To stop vapour condensing, a vacuum pump lets in about 15 l/min of room air when the user turns a knob by 75°. You are designing the turning valve spool.

It sits in a 22 mm bore, 22 mm deep; heights are from the bore's floor. A rubber seat with a 3 mm hole stands 0.65 mm proud of the floor, 6 mm off the axis at 180°, and seals when squeezed by 0.25 mm. A strap with an 8.4 mm hole covers the bore's mouth, holds the spool down, and lets air in at its sides. Two screws enter radially at 0°: a sprung 4.5 mm ball (15 to 30 N) at 7.5 mm, to hold each setting, and a 2.5 mm dog point at 16.5 mm, reaching in to a radius of 9.2 mm, to limit the turn. The knob's spring clip grips an 8 mm stem with a flat 3 mm from the axis, between 26 and 34 mm. Damp air passes through; fingers must turn it easily. Quantity: 4,000 yearly.

Damp air and a rubbing seal call for a smooth face that won't corrode, so I turn the spool from 303 stainless, which cuts freely.

The body is 21.92 mm across, an easy turning fit. Its face stands 0.4 mm off the floor, so only the rubber touches it, squeezed by the wanted 0.25 mm. An 11 mm shoulder, 1 mm high, bears on the strap and leaves a gap under it for the air.

The metering hole is 1.5 mm. At full pressure drop, 1.77 mm² × 0.2 l/s per mm² × 0.7 gives 0.25 l/s, or 15 l/min. It is opened to 3 mm for most of its length, so the small drill goes only 5.6 mm deep.

Two 90° dimples, 75° apart, take the ball. At 30 N and 11 mm radius it resists with about 0.33 N m, which fingers manage. A curved track, 2.9 mm deep and open at the top, takes the dog point and stops the spool at both settings.

The part in build123d (millimetres):

```python
"""Ballast spool. Its axis is z, pointing out of the bore; the bore's floor is at z = 86."""

from math import cos, radians, sin
from build123d import *

def polar(r, angle):
    return r * cos(radians(angle)), r * sin(radians(angle))


LEAD_IN = 0.5
BALLAST_BOSS_U = 108
SPOOL_U = 86
SPOOL_D = 22
METER_OFFSET = 6
METER_D = 1.5
SPOOL_GAP = 0.4
KEEPER_U, DETENT_U, STEM_D, STEM_FLAT, STEM_U, KNOB_TURN = 102.5, 93.5, 8, 3, 120, 75
SPOOL_END_U = BALLAST_BOSS_U - 1
SPOOL_SHOULDER_D = 11
KNOB_HUB_U = 111


def turned(*profile):
    """A solid of revolution about z from (radius, z) corners."""
    with BuildPart() as solid:
        with BuildSketch(Plane.XZ):
            Polygon(*profile, align=None)
        revolve(axis=Axis.Z)
    return solid.part


def facing(point, normal):
    return Location(Plane(point, z_dir=normal))


DOG_D, DIMPLE = 2.5, 2  # the keeper screw's point; depth of a 90 degree dimple
TRACK_R, TRACK_W, TRACK_SPAN, TRACK_U = 10.1, 4, (2.5, KNOB_TURN - 2.5), KEEPER_U - DOG_D / 2 - 0.5
SPOOL_R, METER_AT, METER_RELIEF = SPOOL_D / 2 - 0.04, polar(METER_OFFSET, 180 + KNOB_TURN), (3, 16)
SPOOL_STEM = [(STEM_D / 2 - LEAD_IN, STEM_U), (STEM_D / 2, STEM_U - LEAD_IN), (STEM_D / 2, BALLAST_BOSS_U), (SPOOL_SHOULDER_D / 2, BALLAST_BOSS_U), (SPOOL_SHOULDER_D / 2, SPOOL_END_U), (SPOOL_R, SPOOL_END_U)]

r = SPOOL_R
with BuildPart() as spool:
    add(turned((0, SPOOL_U + SPOOL_GAP), (r, SPOOL_U + SPOOL_GAP), *SPOOL_STEM[::-1], (0, STEM_U)))
    with BuildSketch(Plane.XY.offset(TRACK_U)):  # the keeper screw stops the spool at this track's ends
        SlotArc(Edge.make_circle(TRACK_R, start_angle=TRACK_SPAN[0], end_angle=TRACK_SPAN[1]), TRACK_W)
    extrude(amount=BALLAST_BOSS_U - TRACK_U, mode=Mode.SUBTRACT)
    with Locations((STEM_FLAT, 0, KNOB_HUB_U - 0.5)):
        Box(5, 10, 20, align=(Align.MIN, Align.CENTER, Align.MIN), mode=Mode.SUBTRACT)
    with Locations((*METER_AT, BALLAST_BOSS_U)):
        CounterBoreHole(METER_D / 2, METER_RELIEF[0] / 2, METER_RELIEF[1])
    with Locations(*[facing((*polar(r, a), DETENT_U), (*polar(1, a), 0)) for a in (0, KNOB_TURN)]):
        add(turned((0, -DIMPLE), (DIMPLE + 1, 1), (0, 1)), mode=Mode.SUBTRACT)

result = spool.part
```
